- A drone's side panel has a large lightening window. This part closes it against spray and is the face that the customer sees.
- Datum: centre of the panel's upper field, on its outer face.
- The panel is 2 mm thick. Its edge is 296 mm wide at datum height and narrows to 268 mm at 108 mm above and below.
- The window is 224 × 156 mm with 30 mm corners, centred 16 mm below the datum.
- A battery pack is lifted out below: keep clear from 130 mm below the datum.
- No load but handling, rotor wash and splashes. It shouldn't drum.
- Sun and detergent.
- 300 a year, the same part left and right. Money is set aside for one simple tool.

A visible part with a pattern, 300 times a year, is where the tool money does most. I mould it in ASA, which stands sun, in a plain two-plate tool that parts at the rim.

- The outline follows the panel: 296 mm wide in the middle, 268 mm at the ends, 216 mm high. It laps the window's lower edge by 14 mm.
- It is a shallow pan 14 mm deep with a 1.8 mm wall and 1° of draft.
- A large flat face would drum. Honeycomb cells at 39 mm pitch are raised 2 mm, and the inside follows them, so they stiffen the face without thick spots. A plain field is left in the middle. The 2 mm sides of the cells and of this field have 1° of draft too, outside and inside: upright, they would scuff as the tool opens.
- Two hollow bosses, 137 mm to either side, stand where the panel is widest beside its window. They pass the M4 screws' clamping force to the panel, not through the thin face.
- The part is symmetrical, so one tool serves both sides.

CAD program (CadQuery, mm):

```python
"""Honeycomb cover."""

import math
import cadquery as cq

CLEAR = {3: 3.4, 4: 4.5}  # clearance holes
DRAFT = 1  # of moulded pieces
COVER_H = 216
COVER_W = 296
COVER_END_W = 268
COVER_R = 22
COVER_DEPTH, COVER_WALL, COVER_BEVEL = 14, 1.8, 6
CELL, CELL_GROOVE, CELL_RISE = 39, 5, 2  # honeycomb pitch across flats
PLAIN_FIELD = (54, 44)
COVER_SCREW_X, COVER_BOSS = 137, (8, 11)
COVER_SCREWS = [(-COVER_SCREW_X, 0), (COVER_SCREW_X, 0)]


def cover_outline(inset=0):
    points = [(COVER_END_W / 2, -COVER_H / 2), (COVER_W / 2, 0), (COVER_END_W / 2, COVER_H / 2), (-COVER_END_W / 2, COVER_H / 2), (-COVER_W / 2, 0), (-COVER_END_W / 2, -COVER_H / 2)]
    outline = cq.Wire.makePolygon(points, close=True)
    outline = outline.fillet2D(COVER_R, outline.Vertices())
    if inset:
        outline = outline.offset2D(-inset)[0]
    return outline


def honeycomb(inset):
    """The raised cells of a cover, with the plain field in their middle."""
    flat = math.cos(math.radians(30))  # flat to corner radius of a hexagon
    step = CELL * flat
    cells = [(i * step, (j + i % 2 / 2) * CELL) for i in range(-4, 5) for j in range(-3, 4)]
    field = [(x, y) for x, y in cells if (x / PLAIN_FIELD[0]) ** 2 + (y / PLAIN_FIELD[1]) ** 2 < 1]
    plain = cq.Sketch().push(field).regularPolygon((CELL / 2 + 0.01) / flat, 6, angle=30).reset().clean()
    plain_outline = plain.faces().val().outerWire().offset2D(-CELL_GROOVE / 2 - inset, "intersection")[0]
    pattern = (
        cq.Sketch()
        .face(plain_outline)
        .push([cell for cell in cells if cell not in field])
        .regularPolygon(((CELL - CELL_GROOVE) / 2 - inset) / flat, 6, angle=30)
        .reset()
        .face(cover_outline(COVER_BEVEL + CELL_GROOVE + inset), mode="i")
        .push(COVER_SCREWS)
        .circle(COVER_BOSS[1] / 2 + 1 + inset, mode="s")
        .reset()
    )
    raised = [cell for cell in pattern.faces().vals() if min(cell.BoundingBox().xlen, cell.BoundingBox().ylen) > 6]
    # all cells face up, so that the draft narrows them
    base = cq.Face.makePlane(COVER_W, COVER_H)
    return [cq.Face.constructOn(base, cell.outerWire()) for cell in raised]


def cover_form(inset):
    """The cover as a solid: its outside, or so far inside it."""
    deep = COVER_DEPTH - CELL_RISE - inset
    form = (
        cq.Workplane("XY")
        .add(cover_outline(inset))
        .toPending()
        .extrude(deep, taper=DRAFT)
        .faces(">Z")
        .edges()
        .chamfer(COVER_BEVEL - 0.6 * inset)
    )
    cells = cq.Workplane("XY").newObject(honeycomb(inset)).extrude(CELL_RISE, taper=DRAFT)
    return form.union(cells.translate((0, 0, deep)))


deep, slope = COVER_DEPTH - CELL_RISE, math.tan(math.radians(DRAFT))
boss, bore = COVER_BOSS[0] / 2, CLEAR[4] / 2
screws = cq.Workplane("XY").pushPoints(COVER_SCREWS)
bosses = screws.eachpoint(lambda loc: cq.Solid.makeCone(boss, boss + deep * slope, deep).moved(loc))
bores = screws.eachpoint(lambda loc: cq.Solid.makeCone(bore + deep * slope, bore, deep).moved(loc))

result = cover_form(0).cut(cover_form(COVER_WALL)).union(bosses).cut(bores)
```
